A lift frame rises 60 mm and is held against side thrust by two round posts that hang from it, 1,600 a year. Each sits in an aluminium boss that allows a seat 35 mm deep with a 13.5 mm hole behind it, and slides through a fixed lined bush 40 mm long, of any standard bore; a 5 mm rubber ring lies above the bush, and another lies below it on a 37 mm stop washer at the post's lower end. Measured from the boss's face to the bush's middle, the side force is 8 kN at 25 mm when lowered, 4.9 kN at 50 mm and 1.5 kN at 85 mm when raised.

The greatest bending comes partway up: 4.9 kN × 50 mm = 245 Nm. In a 30 mm post that is 245,000 / 2,640 = 93 MPa. A 25 mm post would also hold, but it would bend twice as far and press harder on the aluminium seat, so I take 30.

The length adds up from its neighbours: 35 in the seat, 5 of rubber, 40 of bush, 60 of stroke and 5 of rubber make 145.

Hardened shafting gives the bush a hard, smooth partner. The core stays soft, so each end can be faced, chamfered by 1 mm and tapped M12: the upper thread draws the post into its boss, the lower one holds the stop washer. The outside is then ground to 29.96 for its running fit. The boss is bored to 30, and there retaining compound fills the 0.04 mm of play, so that the post can't work in its seat. The same diameter runs from end to end, so no step weakens the post at the boss's face.

The model, in FreeCAD:

```python
"""Guide post, upright along z, with the origin at the middle of its length; the boss's face lies at z = 37.5."""

import FreeCAD as App
import Part
from FreeCAD import Vector

STROKE = 60
SHAFT_THREAD = 22
PLAY = 0.04
POST_D = 30
POST_SEAT = 35
GUIDE_H = 40
CUSHION_T = 5
POST_L = POST_SEAT + GUIDE_H + STROKE + 2 * CUSHION_T
PITCH = {3: 0.5, 4: 0.7, 5: 0.8, 6: 1, 8: 1.25, 10: 1.5, 12: 1.75}


def below(x, y, z):
    """A place whose z points down."""
    return App.Placement(Vector(x, y, z), App.Rotation(Vector(1, 0, 0), 180))


def drilled(diameter, depth):
    return Part.makeCylinder(diameter / 2, depth, Vector(0, 0, -depth))


def tapped(size, depth):
    """A blind thread, drilled three pitches deeper."""
    thread_hole = drilled(size, depth)
    core_hole = drilled(round(size - PITCH[size] + 0.01, 1), depth + 3 * PITCH[size])
    return thread_hole.fuse(core_hole).removeSplitter()


diameter = POST_D
length = POST_L
thread = 12

shaft = Part.makeCylinder((diameter - PLAY) / 2, length, Vector(0, 0, -length / 2))
shaft = shaft.makeChamfer(1, [e for e in shaft.Edges if isinstance(e.Curve, Part.Circle)])

hole = tapped(thread, SHAFT_THREAD)
shaft = shaft.cut(hole.translated(Vector(0, 0, length / 2)))
shaft = shaft.cut(hole.transformed(below(0, 0, -length / 2).toMatrix()))

result = shaft
Part.show(result)
```
